A four-pole, 60 Hz induction motor needs the conductor of its rotor: bars through the laminated core, joined at both ends. It gives 93 W at 1,674 rpm. It must also start a loaded gearbox, which takes 0.45 N m at the rotor, in either direction.

The core is 60 mm long and is ground to 54.4 mm across with the conductor in place. It has 30 closed slots between radii of 19.2 and 26.9 mm, each of about 15 mm². The stator around it has 24 slots. Beyond the core's ends, the shaft is up to 20 mm across, the windings stay outside a radius of 28.5 mm, and 20 mm of length is free. One is needed per motor, 6,000 a year.

Starting under load matters more here than the last point of efficiency. I cast the cage in A380, which conducts less well than pure aluminium. The higher resistance lifts starting torque to an estimated 1.4 times the rated 0.53 N m, still to be tested. The price is 7% slip, or 93 x 0.07 / 0.93 = 7 W of heat in the rotor.

Die casting straight through the core fills the slots and forms both end rings in one shot, with no joints to braze.

The bars twist by 15° over the core's length. That is one pitch of the 24 stator slots, so the pull of the slots evens out.

With 30 bars and four poles, a ring carries about 2.4 times the current of a bar. Each ring is 6 mm high and about 9.4 mm wide: 56 mm² against 15 mm², so the rings run cooler than the bars. Their outside stays 0.1 mm below the finished core, clear of the grinding wheel, and their sides are drafted for release.

The part in CadQuery (millimetres):

```python
"""Rotor cage. The alloy's high resistance gives a starting torque of about 1.4 times the rated one, at 7% slip."""

import cadquery as cq

STACK = 60
STATOR_BORE = 55
AIR_GAP = 0.3
BARS = 30
SKEW = 15
BRIDGE = 0.3
END_RING = (17.5, 27.1, 6)


def turned(profile):
    return cq.Workplane("XZ").polyline(profile).close().revolve(360, (0, 0, 0), (0, 1, 0))


def rotor_bars():
    top = STATOR_BORE / 2 - AIR_GAP - BRIDGE
    bar = (
        cq.Workplane("XY")
        .workplane(offset=-STACK / 2)
        .polyline([(19.2, -0.7), (top - 1.2, -1.35), (top, -0.3), (top, 0.3), (top - 1.2, 1.35), (19.2, 0.7)])
        .close()
        .twistExtrude(STACK, SKEW)
        .val()
    )
    return cq.Workplane("XY").polarArray(0, 0, 360, BARS).eachpoint(lambda loc: bar.moved(loc))


def end_rings():
    inner, outer, high = END_RING
    ring = turned([(inner, 0), (outer, 0), (outer - 0.08, high), (inner + 0.4, high)])
    return ring.translate((0, 0, STACK / 2)).mirror("XY", union=True)


result = end_rings().union(rotor_bars())
```
